This is the bone of the couch robot's forearm, hidden under covers. It joins the elbow to the roll drive, 675 mm apart face to face. All lengths are from the elbow's face.

The elbow has a 200 mm recess, 6 deep, and twelve M12 threads on a 247 circle. The roll drive, 220 across, bolts on with eight M10 on a 198 circle; its motor reaches back inside, 150 across with a 174 flange. A circuit board at 537 must be changeable from above. A loom of four cables, about 18 mm across, enters from one side at 100. Cover posts need M6 threads on both sides at 149 and 439, leaning 10.3 degrees.

Beyond the drive hang 300 kg at 1350 mm and 165 kg at about 1075. Weight here loads the base badly: stay under 40 kg. Three a year.

Bending just past the tube's 25 mm flange is 300 kg at 1.33 m plus 165 kg at 1.05 m, about 5.6 kN m. A round tube takes that from any side and leaves room for the motor. I turn it from 6061-T6 hollow bar to 224 mm outside and 170 inside. Stress is then 5.6 kN m / 737 000 mm³ = 8 MPa. The size is for stiffness: the tube's bend lowers the patient by about 0.5 mm. It weighs about 31 kg; steel would be near 90.

A 276 mm flange, 25 thick, takes the twelve screws, and a 5 mm spigot centres it in the elbow. At the other end the bore opens to 174.1 for the motor's flange, and the 25 mm of wall left there holds the M10 threads.

A 120 x 110 mm window on top, centred at 530, reaches the board. It lies toward the drive, where the moment is down to 3.5 kN m; even with about half the tube's stiffness gone there, that is only some 10 MPa. A 25 mm side hole lets the loom in.

CAD program (CadQuery, mm):

```python
"""Forearm tube: z runs from the elbow's face toward the roll drive, and -y is up."""

from math import atan2, cos, radians, sin, tan
import cadquery as cq

SHELL = 4
FOREARM = 1200
FOREARM_ROWS = [(0, 266, 179, 68), (190, 266, 173, 64), (470, 215, 160, 116), (900, 137, 140, 129)]  # along, half width, half height, corner
FOREARM_POSTS = (410, 690)
SCOOP_DEEP = 12
ELBOW_FACE = 240
TUBE_D, TUBE_ID, TUBE_FLANGE, TUBE_CIRCLE, TUBE_SPIGOT, TUBE_PORT = 224, 170, (276, 25), 247, (200, 5), 340
SPIGOT_PLAY = 0.25
TUBE_WINDOW, TUBE_WINDOW_Y = (120, 110, 15), 770
ROLL_FACE = 200
WRIST_MOTOR = {"flange": 174}
WRIST_GEAR = {"length": 85, "circle": 198, "bolts": 8}
FIT = 0.1
ROLL_SEAT = FOREARM - ROLL_FACE - WRIST_GEAR["length"]
PITCH = {3: 0.5, 4: 0.7, 5: 0.8, 6: 1, 8: 1.25, 10: 1.5, 12: 1.75, 16: 2, 20: 2.5, 24: 3}
CLEAR = {3: 3.4, 4: 4.5, 5: 5.5, 6: 6.6, 8: 9, 10: 11, 12: 13.5, 16: 17.5, 20: 22, 24: 25}


def polar(r, angle):
    return r * cos(radians(angle)), r * sin(radians(angle))


def circle_of(d, count, first=0.0):
    return [polar(d / 2, first + 360 * k / count) for k in range(count)]


def tapped(m, at, along, thread):
    """A tapped hole, drilled three pitches deeper than its thread."""
    r, depth = (m - PITCH[m]) / 2, thread + 3 * PITCH[m]
    room = (
        cq.Workplane("XZ")
        .polyline([(0, -3), (m / 2, -3), (m / 2, thread), (r, thread), (r, depth), (0, depth + 0.6 * r)])
        .close()
        .revolve(360, (0, 0, 0), (0, 1, 0))
    )
    return cq.Workplane(obj=room.val().moved(cq.Plane(origin=at, normal=along).location))


def case_bolts(gear):
    return circle_of(gear["circle"], gear["bolts"], 180 / gear["bolts"])


TUBE_BOLTS = circle_of(TUBE_CIRCLE, 12, 15)
FOREARM_TAPER = atan2(FOREARM_ROWS[1][1] - FOREARM_ROWS[-1][1], FOREARM_ROWS[-1][0] - FOREARM_ROWS[1][0])
TUBE_L = ROLL_SEAT - ELBOW_FACE


def clip_height(post):
    """Where the line of a clip's screw, square to the forearm's side, meets the tube."""
    deep = SCOOP_DEEP + SHELL
    x = FOREARM_ROWS[1][1] - (post - FOREARM_ROWS[1][0]) * tan(FOREARM_TAPER) - deep * cos(FOREARM_TAPER)
    y = post - deep * sin(FOREARM_TAPER)
    return y - (x - TUBE_D / 2) * tan(FOREARM_TAPER) - ELBOW_FACE


def forearm_tube_profile():
    (flange, t), spigot, h, seat = TUBE_FLANGE, TUBE_SPIGOT[0] - SPIGOT_PLAY, TUBE_SPIGOT[1], (WRIST_MOTOR["flange"] + FIT) / 2
    return [(TUBE_ID / 2, -h), (spigot / 2 - 1, -h), (spigot / 2, 1 - h), (spigot / 2, 0), (flange / 2, 0), (flange / 2, t), (TUBE_D / 2, t), (TUBE_D / 2, TUBE_L), (seat + 1, TUBE_L), (seat, TUBE_L - 1), (seat, TUBE_L - 20), (TUBE_ID / 2, TUBE_L - 24)]


tube = cq.Workplane("XZ").polyline(forearm_tube_profile()).close().revolve(360, (0, 0, 0), (0, 1, 0))

flange_holes = cq.Workplane("XY").pushPoints(TUBE_BOLTS).circle(CLEAR[12] / 2).extrude(TUBE_FLANGE[1])
port = cq.Workplane("YZ", origin=(TUBE_D / 2 - 32, 0, TUBE_PORT - ELBOW_FACE)).circle(25 / 2).extrude(32 + 3)
tube = tube.cut(flange_holes).cut(port)

for x, y in case_bolts(WRIST_GEAR):
    tube = tube.cut(tapped(10, (x, y, TUBE_L), (0, 0, -1), 24))

for s in (1, -1):
    for post in FOREARM_POSTS:
        along = (-s * cos(FOREARM_TAPER), 0, -sin(FOREARM_TAPER))
        tube = tube.cut(tapped(6, (s * TUBE_D / 2, 0, clip_height(post)), along, 14))

width, height, corner = TUBE_WINDOW
service_window = (
    cq.Workplane("XZ", origin=(0, 0, TUBE_WINDOW_Y - ELBOW_FACE))
    .rect(width, height)
    .extrude(TUBE_D)
    .edges("|Y")
    .fillet(corner)
)

result = tube.cut(service_window)
```
